A drone's motor controller sits on top of a round carbon arm, and your part holds it there. The controller weighs about 0.6 kg, with its centre 52 mm above the arm's axis and about 12 mm inboard of the screw line. A hard landing at 10 g makes that 60 N in any direction.

Measure from the arm's axis, at the controller's screw line. The arm is 50 mm in diameter. The controller's flat underside is 32 mm above the axis, with two M5 tapped holes 36 mm either side of the middle. A 24 mm cable hole in the top of the arm is centred 25 mm inboard of the screw line and must stay open. A guard closes the space 38 mm below the axis.

Don't drill the arm for this. It should slide on from the arm's end. Rain and spray get in. We use 2,000 a year.

Since the arm can't be drilled, the saddle is a slit ring that one M4 screw pinches onto the tube. Glass-filled nylon is stiff enough and doesn't cut into carbon, and 2,000 a year justify an injection mould.

The cable hole's edge is 13 mm from the screw line, so the saddle is 24 mm long and stops 1 mm short of it. It is moulded along the arm from a parting in its middle. The three screw holes lie across that draw, so they are drilled afterwards. The bore opens slightly toward both ends for draft, so it grips at the centre.

A solid block up to the controller would be thick and prone to voids. Instead, a 4 mm deck wing on each side stands on two 3 mm struts. A sideways 60 N makes 3.1 N m about the arm. At a friction of 0.2 the ring holds that with 100 N of tension, a fraction of what an M4 screw pulls. The screws feel only the 20 mm from the deck up to the controller's centre: 1.2 N m, or 17 N each. A pull up and outboard is the worst for them. It tips the controller over the deck's outboard end, 31 mm from its centre and 12 mm from the screws, and puts 78 N on each. With the screw 8 mm outside its strut, the wing sees about 10 MPa, which is little for glass-filled nylon.

The pinch lugs end 37.7 mm below the axis, just inside the guard.

CAD program (CadQuery, mm):

```python
"""Controller saddle. A moulded slit ring; each wing of its deck stands on two struts."""

from math import radians, tan
import cadquery as cq

CLEAR = {3: 3.4, 4: 4.5, 5: 5.5, 6: 6.6, 8: 9}  # clearance holes of metric screws
SIDES = (1, -1)
TUBE_D = 50
SADDLE_L = 24
DECK_Z = 32
LUG_BOTTOM = -38
SLIT = 3
MOTOR_SCREW = (25, 36)
PINCH_Z = -32


def drafted(y0, y1, z0, z1, x0, x1, draft):
    """A block from x0 to x1, narrowing by the draft angle."""
    by = abs(x1 - x0) * tan(radians(draft))
    width, height = abs(y1 - y0), abs(z1 - z0)
    return (
        cq.Workplane("YZ", origin=(x0, (y0 + y1) / 2, (z0 + z1) / 2))
        .rect(width, height)
        .workplane(offset=x1 - x0)
        .rect(width - 2 * by, height - 2 * by)
        .loft(ruled=True)
    )


def boss(d, length, draft):
    """A round along x, of diameter d in the middle, that narrows toward both ends by the draft angle."""
    half = length / 2
    r_end = d / 2 - half * tan(radians(draft))
    return (
        cq.Workplane("XY")
        .polyline([(-half, 0), (half, 0), (half, r_end), (0, d / 2), (-half, r_end)])
        .close()
        .revolve(360, (0, 0, 0), (1, 0, 0))
    )


SADDLE_T = 4

r, under = TUBE_D / 2, DECK_Z - SADDLE_T
lug = SLIT / 2 + SADDLE_T + 0.1

saddle = boss(TUBE_D + 7, SADDLE_L, draft=1)
for side in SIDES:
    end = side * SADDLE_L / 2
    saddle = saddle.union(drafted(-lug, lug, LUG_BOTTOM + 0.3, -r, 0, end, 0.55))
    for hand in SIDES:
        saddle = (
            saddle.union(drafted(hand * 14, hand * 43, under - 0.1, DECK_Z, 0, end, 0.55))
            .union(drafted(hand * 25, hand * 28, 6, under + 1, 0, end, 1))
            .union(drafted(hand * 14.2, hand * 17.2, 20, under + 1, 0, end, 1))
        )

# tube bore and slit, both widening toward the ends
saddle = saddle.cut(boss(TUBE_D, SADDLE_L, draft=-0.8))
for side in SIDES:
    saddle = saddle.cut(
        drafted(-SLIT / 2 - 0.1, SLIT / 2 + 0.1, LUG_BOTTOM - 1, 0, side * SADDLE_L / 2, 0, 0.55)
    )

# motor screw holes, with the cone of the drill's tip
d = CLEAR[5]
for side in SIDES:
    drill = (
        cq.Workplane("XZ", origin=(0, side * MOTOR_SCREW[1], DECK_Z))
        .polyline([(0, 0), (d / 2, 0), (d / 2, -SADDLE_T), (0, -SADDLE_T - 0.3 * d)])
        .close()
        .revolve(360, (0, 0, 0), (0, 1, 0))
    )
    saddle = saddle.cut(drill)

# pinch screw hole through both lugs
pinch = (
    cq.Workplane("XZ", origin=(0, 0, PINCH_Z - 0.5))
    .circle(CLEAR[4] / 2)
    .extrude(lug + 1, both=True)
)
saddle = saddle.cut(pinch)

result = saddle
```
